- Closes a robot's round base and carries the fixed output of its slewing reducer. Datum: slewing axis, and z = 0 at the pedestal face; angles from front.
- Base rim: z = 140, 336 mm bore, 404 mm outside; M10 threads on a 376 mm circle every 30° from 15° to 315°, 8 mm dowels at 0° and 150°.
- Reducer: output face at z = 112, pilot 136 × 4 mm, eight M10 on 104 mm, an 8 mm dowel at radius 52. Its 172 mm case begins at z = 146.
- Turret face turns at z = 162. Inside 326 mm it is recessed to z = 167, and the heads of the reducer's case screws reach down to z = 166 there. A V-ring of 328 mm seat and 8 mm fitted width seals to it.
- End stop: slider and buffers 31.75 mm thick, slider 38 mm wide, on radius 128 over ±123°, under a 6.35 mm cover with 18 M6 screws. It takes 23 kN.
- Swing-limiting blocks need M10 pairs on the 376 mm circle.
- From below: steel plate under the heads of the reducer's screws, 123 mm across and 3.42 mm thick; cable bracket, two M5 at (−82, ±13); earth lug, M5 at (−40, −72); central cable hole, 42 mm.
- Tilting moment up to 2,000 N m; wash-down; 400 a year.

The reducer's face lies 28 mm below the base rim while the turret turns 22 mm above it, so the part becomes a dish. At 400 a year a sand casting in A356 gives the dish itself with little to mill.

The floor is 18 mm thick, from z = 94 to 112, and is drilled for the eight output screws, which come from below, with their heads on a steel plate that spares the aluminium. The well is 186 mm wide at its mouth and clears the 172 mm case by at least 6 mm a side. Its wall is nearly 13 mm.

The stop's track is milled 40 mm wide and 33 mm deep, which leaves the slider 1 mm a side. A cast boss keeps 12 mm of metal under it and about 20 mm past each end, where the 23 kN arrives. The cover is let in flush with the top at z = 158, 4 mm under the turret's rim. The 6 mm heads of its screws stand up to z = 164 in the turret's recess, 2 mm under the reducer's case screws.

One dowel hole of the pair is a slot pointing at the other, so that small errors of spacing don't jam it. Sixteen M10 threads on the rim take the blocks.

The model, in build123d:

```python
"""Base top."""

import functools
import math
from collections import namedtuple
from build123d import *

DRAFT = 1.5
STOCK = 2.5  # cast-on metal that is machined away
LEAD_IN = 0.5
SLIP = 0.04  # a spigot is this much under its bore
PITCH = {3: 0.5, 4: 0.7, 5: 0.8, 6: 1.0, 8: 1.25, 10: 1.5, 12: 1.75}
TAP_DRILL = {3: 2.5, 4: 3.3, 5: 4.2, 6: 5.0, 8: 6.8, 10: 8.5, 12: 10.2}
CLEAR = {3: 3.4, 4: 4.5, 5: 5.5, 6: 6.6, 8: 9.0, 10: 11.0, 16: 18.0}
LARGE_DOWEL = (8, 18, 10)
DOWEL_FLOAT = 0.5  # of the second dowel of a pair in its slot, each way
MARK_W, MARK_DEPTH = 4, 3  # a notch each side of a joint; the two line up when the turret faces front
Cycloid = namedtuple("Cycloid", "ratio out_d out_pcd out_m body_d flange_d flange_pcd flange_m nose seat back rear end in_d in_pcd in_m in_n bore tube_d")
MAIN_REDUCER = Cycloid(32, 136, 104, 10, 172, 200, 186, 8, 34, 62, 78, 88, 94, 76, 64, 5, 6, 52, 45)
REDUCER_SCREWS = 8
REDUCER_PILOT = 4
BASE_R = 202
BASE_H = 140
BASE_MOUTH_R = 168
TOP_T, TOP_PCD, TOP_SCREWS, TOP_WELL_R, TOP_WALL = 18, 376, 12, 93, 12
OUTPUT_1_Z, TOP_EARTH = 112, (-40, -72)
CLAMP_FOOT_HOLES = [(-82, -13), (-82, 13)]
DRUM_RING = (328, 339, 8)  # V-ring: seat, outside, fitted width
STOP_R, TRACK_W, TRACK_H, TRACK_CORNER = 128, 40, 33, 10
SLIDER_HALF = 22
STOP_SWING = 11
BUFFER_ARC = 90
TRACK_COVER_W = 66
TRACK_COVER_T = 6.35
TRACK_LAP = 4
TRACK_SCREWS, TRACK_SCREW_ANGLES, TRACK_BOSS = 52, (0, 16, 42, 80, 118), (68, 10, 12)  # between the two rows; the boss's width, angle past the track, and floor
BLOCK_ANGLES = (30, 60, 90, 120)
DRUM_R = 175
DRUM_Z0 = 162
X, Y, Z = Vector(1, 0, 0), Vector(0, 1, 0), Vector(0, 0, 1)


def polar(r, angle, centre=(0, 0)):
    return centre[0] + r * math.cos(math.radians(angle)), centre[1] + r * math.sin(math.radians(angle))


def ring(pcd, count, first=0, centre=(0, 0)):
    return [polar(pcd / 2, first + 360 * k / count, centre) for k in range(count)]


def at_z(z, points=((0, 0),)):
    return [Vector(x, y, z) for x, y in points]


def facing(at, way, x_dir=None):
    """The place at a point whose z looks along way."""
    return Location(Plane(at, x_dir or (Y if abs(way.X) > 0.9 else X), way))


def outline(corners):
    """A face through corners (x, y) or (x, y, radius)."""
    face = Face(Wire.make_polygon([(c[0], c[1], 0) for c in corners]))
    for c in corners:
        if len(c) > 2:
            face = face.fillet_2d(c[2], [min(face.vertices(), key=lambda v: math.dist((v.X, v.Y), c[:2]))])
    return face if face.normal_at().Z > 0 else -face


def hull(*circles):
    """The face that a band makes round circles (centre, radius), given anticlockwise. One with a negative radius presses on the band from outside."""
    ways = [math.degrees(math.atan2(b[1] - a[1], b[0] - a[0]) - math.acos((r - s) / math.dist(a, b))) for (a, r), (b, s) in zip(circles, circles[1:] + circles[:1])]
    edges = []
    for k, (centre, r) in enumerate(circles):
        start, end, (onward, s) = ways[k - 1], ways[k], circles[(k + 1) % len(circles)]
        edges.append(Edge.make_three_point_arc(polar(r, start, centre), polar(r, start + ((end - start) % 360 - 360 * (r < 0)) / 2, centre), polar(r, end, centre)))
        edges.append(Edge.make_line(polar(r, end, centre), polar(s, end, onward)))
    return Face(Wire(edges))


def sector(r, width, start, end, corner):
    """A piece of a ring about the origin, with rounded corners; r is its mean radius."""
    inner, outer = ([polar(r + s * width / 2, a) for a in (start, (start + end) / 2, end)] for s in (-1, 1))
    face = Face(Wire([Edge.make_three_point_arc(*outer), Edge.make_line(outer[2], inner[2]), Edge.make_three_point_arc(*inner[::-1]), Edge.make_line(inner[0], outer[0])]))
    return face.fillet_2d(corner, face.vertices())


def spun(corners, at=Vector(), way=Z, mode=Mode.ADD):
    """Adds the body of a half section (radius, height) about an axis."""
    revolve(facing(at, way) * (Plane.XZ * outline(corners)), Axis(at, way), mode=mode)


def lean_of(height):
    return height * math.tan(math.radians(DRAFT))


Faced = namedtuple("Faced", "at way")  # the highest face, milled flat
Bored = namedtuple("Bored", "floor way d height fit", defaults=[False])  # round pocket or seat; a fit has a lead-in
Sunk = namedtuple("Sunk", "floor way d height")  # counterbore or spot face
Pocket = namedtuple("Pocket", "floor way height")  # floor: a face
Groove = namedtuple("Groove", "floor way inner outer height")  # a ring-shaped cut: the V-ring's seat, and the face that rests on the base rim
Drilled = namedtuple("Drilled", "mouth way d depth")  # through
Reamed = namedtuple("Reamed", "mouth way d depth through", defaults=[False])
Tapped = namedtuple("Tapped", "mouth way d depth through", defaults=[False])


def pilot_of(cut):
    """Diameter and depth of the hole that is drilled before tapping or reaming."""
    if isinstance(cut, Tapped):
        return TAP_DRILL[cut.d], cut.depth + (0 if cut.through else 2 * PITCH[cut.d])
    return round(cut.d, 1) - (0.2 if cut.d <= 13 else 0.5), cut.depth + (0 if cut.through else 1)


def slot(centre, angle, travel, width):
    """A slot along a direction, from travel[0] to travel[1] about its centre."""
    return hull(*[(polar(t, angle, centre), width / 2) for t in travel])


def dowel_holes(mouths, way, d, depth, through=False):
    """A reamed hole for the first dowel of a pair; for the second, a slot that points at it."""
    first, second = mouths
    floor = facing(second - way * depth, way, (first - second).normalized()) * slot((0, 0), 0, (-DOWEL_FLOAT, DOWEL_FLOAT), d + SLIP)
    return Reamed([first], way, d, depth, through), Pocket(floor, way, depth)


def clocking_slot(axis, mouth, way, dowel):
    """For the one dowel that sets a piloted flange's angle."""
    d, length, seated = dowel
    return dowel_holes([axis, mouth], way, d, length - seated + 1)[1]


def notch(centre, way, out, reach, width=MARK_W, depth=MARK_DEPTH):
    """A notch in the face through centre that looks along way; it runs along out, from reach[0] to reach[1]."""
    return Pocket(facing(centre - way * depth, way, out) * slot((0, 0), 0, (reach[0] + width / 2, reach[1]), width), way, depth)


def machine(cuts):
    """Cuts the features from the part that is being built."""
    for cut in cuts:
        if isinstance(cut, Faced):
            continue
        if isinstance(cut, Pocket):
            extrude(cut.floor, cut.height, dir=cut.way, mode=Mode.SUBTRACT)
            continue
        r = cut[2] / 2
        if isinstance(cut, Groove):
            half = [(r, 0), (cut.outer / 2, 0), (cut.outer / 2, cut.height), (r, cut.height)]
        elif isinstance(cut, Bored) and cut.fit:
            half = [(0, 0), (r, 0), (r, cut.height - LEAD_IN), (r + LEAD_IN, cut.height), (0, cut.height)]
        elif isinstance(cut, (Bored, Sunk)):
            half = [(0, 0), (r, 0), (r, cut.height), (0, cut.height)]
        elif isinstance(cut, Drilled) or cut.through:
            half = [(0, 0), (r, 0), (r, -cut.depth), (0, -cut.depth)]
        else:
            d, depth = pilot_of(cut)
            half = [(0, 0), (r, 0), (r, -cut.depth), (d / 2, -cut.depth), (d / 2, -depth), (0, -depth - 0.18 * d)]
        tool = Solid.revolve(Plane.XZ * outline(half), 360, Axis.Z)
        with Locations(*[facing(p, cut.way) for p in cut[0]]):
            add(tool, mode=Mode.SUBTRACT)


TOP_Z, TOP_FLOOR_Z = BASE_H + TOP_T, OUTPUT_1_Z - TOP_T


def output_holes(unit, centre=(0, 0)):
    return ring(unit.out_pcd, REDUCER_SCREWS, 22.5, centre)


TOP_HOLES, TOP_DOWELS = ring(TOP_PCD, TOP_SCREWS, 15)[:-1], [polar(TOP_PCD / 2, a) for a in (0, 150)]  # none at 345°, where the turret overhangs
TRACK_HALF, TRACK_TOP = SLIDER_HALF + STOP_SWING + BUFFER_ARC, TOP_Z - TRACK_COVER_T
TRACK_FLOOR = TRACK_TOP - TRACK_H
TRACK_HOLES = [polar(STOP_R + s * TRACK_SCREWS / 2, a) for s in (-1, 1) for a in sorted({way * a for a in TRACK_SCREW_ANGLES for way in (-1, 1)})]
BLOCK_HOLES = [polar(TOP_PCD / 2, s * a + apart) for s in (1, -1) for a in BLOCK_ANGLES for apart in (-5, 5)]


def along_track(width, past, corner=TRACK_CORNER, r=STOP_R):
    return sector(r, width, -TRACK_HALF - past, TRACK_HALF + past, corner)


def drafted_track(width, past, top, bottom, r=STOP_R):
    lean = lean_of(top - bottom)
    return Solid.make_loft([Pos(0, 0, z) * along_track(width - 2 * inset, past - math.degrees(inset / (r - width / 2)), r=r).outer_wire() for z, inset in ((top, 0), (bottom, lean))], ruled=True)


BASE_TOP_CUTS = [
    Faced(Vector(0, 0, TOP_Z), Z),
    Bored(at_z(OUTPUT_1_Z + REDUCER_PILOT), Z, MAIN_REDUCER.out_d + 16, STOCK + 1),
    Bored(at_z(OUTPUT_1_Z), Z, MAIN_REDUCER.out_d, REDUCER_PILOT, fit=True),
    Bored(at_z(TOP_FLOOR_Z - 1), Z, MAIN_REDUCER.tube_d - 3, TOP_T + 1),
    Pocket(Pos(0, 0, TRACK_TOP) * along_track(TRACK_COVER_W + 15, TRACK_LAP + 0.5, r=STOP_R - 7), Z, TRACK_COVER_T),
    Pocket(Pos(0, 0, TRACK_FLOOR) * along_track(TRACK_W, 0), Z, TRACK_H),
    Tapped(at_z(TRACK_TOP, TRACK_HOLES), Z, 6, 16),
    Drilled(at_z(OUTPUT_1_Z, output_holes(MAIN_REDUCER)), Z, CLEAR[10], TOP_T),
    Drilled(at_z(TOP_Z, TOP_HOLES), Z, CLEAR[10], TOP_T),
    *dowel_holes(at_z(TOP_Z, TOP_DOWELS), Z, 8, TOP_T, through=True),
    clocking_slot(*at_z(OUTPUT_1_Z, [(0, 0), (MAIN_REDUCER.out_pcd / 2, 0)]), Z, LARGE_DOWEL),
    Groove(at_z(DRUM_Z0 - DRUM_RING[2]), Z, DRUM_RING[0], DRUM_RING[1] + 5, TOP_Z - DRUM_Z0 + DRUM_RING[2]),
    notch(Z * TOP_Z, Z, Y, (DRUM_R + 1, BASE_R + 2), depth=1),
    Tapped(at_z(TOP_Z, BLOCK_HOLES), Z, 10, 12),
    Faced(Vector(0, 0, TOP_FLOOR_Z), -Z),
    Groove(at_z(BASE_H), -Z, 2 * BASE_MOUTH_R - 2, 2 * BASE_R + 8, STOCK + 1),
    Tapped(at_z(TOP_FLOOR_Z, [TOP_EARTH, *CLAMP_FOOT_HOLES]), -Z, 5, 10),
]


@functools.cache
def base_top_outside():
    well = TOP_WELL_R + TOP_WALL
    with BuildPart() as top:
        spun([(0, TOP_FLOOR_Z), (well - 2, TOP_FLOOR_Z), (well, BASE_H + 6, 6), (BASE_MOUTH_R - 16, BASE_H + 6, 4), (BASE_MOUTH_R - 6, BASE_H - STOCK), (BASE_R - 0.5, BASE_H - STOCK), (BASE_R, TOP_Z), (0, TOP_Z)])
        width, past, floor = TRACK_BOSS
        add(drafted_track(width, past, TRACK_TOP, TRACK_FLOOR - floor, STOP_R + 3))
    return top.part


@functools.cache
def base_top_room():
    floor = OUTPUT_1_Z + REDUCER_PILOT + STOCK
    with BuildPart() as room:
        spun([(0, floor), (TOP_WELL_R - 2, floor, 6), (TOP_WELL_R, TOP_Z + STOCK), (0, TOP_Z + STOCK)])
    return room.part


outer = base_top_outside()
rooms = [base_top_room()]
cuts = BASE_TOP_CUTS

with BuildPart() as piece:
    add(outer)
    for room in rooms:
        add(room, mode=Mode.SUBTRACT)
    machine(cuts)

result = piece.part
```
